- Insulates one coil side from the grounded steel slot it lies in. A motor has 18 slots, so 5,400 are needed a year.
- Slot, measured from the motor's axis: the back is an arc of 3.4 mm radius centred at 32.2 mm. The flanks close in by 10 degrees each toward the bore and end on shoulders at 26.7 mm. The mouth between the shoulders is 2 mm wide. The steel is 70 mm long.
- 29 turns of 0.9 mm wire come in through the mouth. A separate cap then closes the slot from inside, its legs lapping within this piece.
- Past each end of the steel the wires bend toward another slot and must not touch the edge.
- 160 V between copper and steel. The winding is varnished, and a switch signals the drive at 130 °C.

This piece has to cover the back and flanks of the slot, leave the mouth open for the wire, and take little of the copper's room.

It is a trough of 0.25 mm polyester film, cut to a strip and folded hot over a form. The film suits 130 °C, and 160 V across 0.25 mm is only 640 V/mm, far below what it withstands. The strip is about 21 mm wide when flat, so it takes some 5 mm² of a 51 mm² slot.

The legs end 0.25 mm short of the slot's front shoulders. Those stand about 1.5 mm in from each flank, so a leg that creeps forward is caught before it reaches the rotor. The open side lets the wires drop in, and the straight legs give the closing cap something to lap.

The trough is 74 mm long. The 2 mm that stands out at each end keeps the bending wires off the sharp edge of the steel.

The part in CadQuery (millimetres):

```python
"""Slot liner."""

import math
import cadquery as cq

STACK_L = 70
SLOTS = 18
SLOT_AT = 32.2
SLOT_R = 3.4
SLOT_FROM = 26.7
LINER_T = 0.25
CUFF = 2


def radial(r, angle):
    return (r * math.cos(math.radians(angle)), r * math.sin(math.radians(angle)))


def slot(inset, start):
    """Pear slot between parallel teeth, from radius start outward."""
    half, r = 180 / SLOTS, SLOT_R - inset
    x, y = radial(r, 90 + half)
    x += SLOT_AT
    neck = y - (x - start) * math.tan(math.radians(half))
    return (
        cq.Workplane("XY")
        .workplane(offset=-CUFF)
        .moveTo(x, y)
        .lineTo(start, neck)
        .lineTo(start, -neck)
        .lineTo(x, -y)
        .threePointArc((SLOT_AT + r, 0), (x, y))
        .close()
        .extrude(STACK_L + 2 * CUFF)
    )


liner = slot(0, SLOT_FROM + LINER_T).cut(slot(LINER_T, SLOT_FROM))

result = liner
```
